A lifter crank in a combat robot turns on a 3 mm steel pin, and this piece is the bearing for it. From the face of its aluminium housing, the crank's side is 4.3 mm away on one hand; on the other the housing has a reamed 5.00 mm hole through 4.76 mm, and the pin reaches 3.5 mm into it. The crank swings 35° at up to 430° a second, loads the bearing with up to 140 N at stall, and may drift sideways against it. There is no oiling between bouts, and four are needed a year.

Slow swinging under high load, with little oil, suits phosphor bronze on a steel pin. The piece is small and round, so it is turned from bar.

A seat 3.5 mm long and 5.03 mm across presses into the housing up to a 7 mm shoulder. The wide part stands out 4 mm toward the crank and ends in a flat thrust face, which leaves 0.3 mm of end play.

Pressing closes the bore a little under the seat. There the bore is therefore relieved to 3.3 mm, and the pin runs only in the wide part, which stays at its reamed 3.03 mm. About 3.4 mm of length carries the load: 140 / (3 × 3.4) = 14 MPa, moderate for this bronze.

Seat, shoulder, relief and bore are cut in one chucking, so they are concentric; the thrust face follows in a second. Small chamfers lead in the pin and the press fit.

The model, in OpenSCAD:

```openscad
// Bush. Its shoulder is z = 0; the wide end is the crank's thrust face.

$fn = 96;

BREAK = 0.3;
BUSH_BORE = 3.03;
BUSH_SEAT_D = 5;
BUSH_SEAT_L = 3.5;
BUSH_PRESS = 0.03;
BUSH_D = 7;
BUSH_L = 4;
BUSH_RELIEF_D = 3.3;  // under the pressed seat, which closes a little
BUSH_RELIEF_L = BUSH_SEAT_L + 0.2;

bore = BUSH_BORE / 2;
relief = BUSH_RELIEF_D / 2;
seat = (BUSH_SEAT_D + BUSH_PRESS) / 2;
r = BUSH_D / 2;
step = BUSH_SEAT_L - BUSH_RELIEF_L;

module bush() {
    rotate_extrude()
        polygon([
            [bore, BREAK - BUSH_L],
            [bore + BREAK, -BUSH_L],
            [r, -BUSH_L],
            [r, 0],
            [seat, 0],
            [seat, BUSH_SEAT_L - BREAK],
            [seat - BREAK, BUSH_SEAT_L],
            [relief, BUSH_SEAT_L],
            [relief, step],
            [bore, step - (relief - bore) * tan(31)]
        ]);
}

bush();
```
